- Covers the hole in the middle of a mower's wheel trim, behind which lies the wheel's screw. It comes off for service with a flat screwdriver and goes back on by hand.
- Datum: the wheel's axis and the outer face of the trim's floor, outward positive.
- Trim: floor 2.5 mm thick, with a round hole of 44 mm. The floor is free to 93 mm across.
- Outward, the cap must stay below 8 mm, the wheel's outer face.
- Behind: the screw's head reaches −3 mm. Ten ribs, 2 mm thick, reach −4.5 mm; they start at 18° and stand 36° apart.
- The wheel turns at up to 40 rpm through wet grass, mud and stones, in full sun.
- Two per mower: 200,000 a year.

A snap fit needs no tool to close and no screw, so the cap is one moulding in ASA, which stands the sun and bends enough for a catch.

It is 57 mm across and 7 mm high, so it hides the 44 mm hole and stays 1 mm below the wheel's face. Its skirt stands on the trim's floor. Two arms, 6.6 mm wide and 1.5 thick, pass the hole, and their barbs catch 0.45 mm behind its edge. Over a free length of about 8.2 mm the strain is 1.5 x 1.5 x 0.45 / 8.2² = 1.5 %, acceptable for a cap that is seldom removed. Fitted between two of the wheel's ribs, the arms touch nothing behind.

Two small ribs, at right angles to the arms, centre the cap in the hole. Notches 7.4 mm wide in the skirt do two jobs: a screwdriver enters there, and so do the mould's slides that form the barbs.

The barbs' backs fall 0.55 mm over their 0.55 mm, a slope of 45°, so that the cap can be pried off without damage. Friction of ASA on ASA, 0.3 or more, locks any slope under 17°, so backs that fell only 0.1 mm, a slope of 10°, would hold until something broke. At 45° the barbs slide free at any friction below 1.

The part in CadQuery (millimetres):

```python
"""Centre cap. z runs outward from the wheel's inner face; the outer face of the trim's floor lies at z = 24."""

import math
import cadquery as cq

THIN = 2.5
DRAFT = 1
LEAN = math.tan(math.radians(DRAFT))
WHEEL_W = 32
STAR_DEPTH = 8
CENTRE_CAP_D = 57
CAP_HOLE_D = 44


def block(w, l, root, tip, lean=LEAN):
    """A drafted block, w by l at its tip."""
    grow = lean * abs(tip - root)
    return (
        cq.Workplane("XY", origin=(0, 0, root))
        .rect(w + 2 * grow, l + 2 * grow)
        .workplane(offset=tip - root)
        .rect(w, l)
        .loft(ruled=True)
    )


def turned(points):
    """A profile of (radius, z) points, revolved about z."""
    return cq.Workplane("XZ").polyline(points).close().revolve(360, (0, 0, 0), (0, 1, 0))


CAP_FLOOR, NOTCH_W = WHEEL_W - STAR_DEPTH, 7.4

r, top, catch = CENTRE_CAP_D / 2, WHEEL_W - 1, CAP_FLOOR - THIN - 0.1
cap = turned([
    (0, top), (r - 2.5, top), (r - 0.1, top - 1.8), (r, CAP_FLOOR),
    (r - 2, CAP_FLOOR), (r - 2.2, top - 3), (r - 3.2, top - 2), (0, top - 2),
])

# two prying notches, through which slides form the barbs
notches = cq.Workplane("XY", origin=(0, 0, CAP_FLOOR)).box(
    2 * r + 2, NOTCH_W, top - 2 - CAP_FLOOR, centered=(True, True, False)
)
cap = cap.cut(notches)

# the barb's back slopes at 45 degrees, so that it lets go when pried
seat = CAP_HOLE_D / 2 - 0.1
arm = turned([
    (seat - 1.5, top - 1), (seat, top - 1), (seat, catch),
    (seat + 0.55, catch - 0.55), (seat - 0.5, catch - 3), (seat - 1.3, catch - 3),
])
cap = cap.union(arm.intersect(block(2 * r, NOTCH_W - 0.8, top, catch - 4)))  # two snap arms

# a drafted rib on either side, 1.6 thick at its tip
rib = block(1.6, 3.9, top - 1, catch, lean=0.6 * LEAN)
for s in (1, -1):
    cap = cap.union(rib.translate((0, s * (seat - 2.05), 0)))

result = cap
```
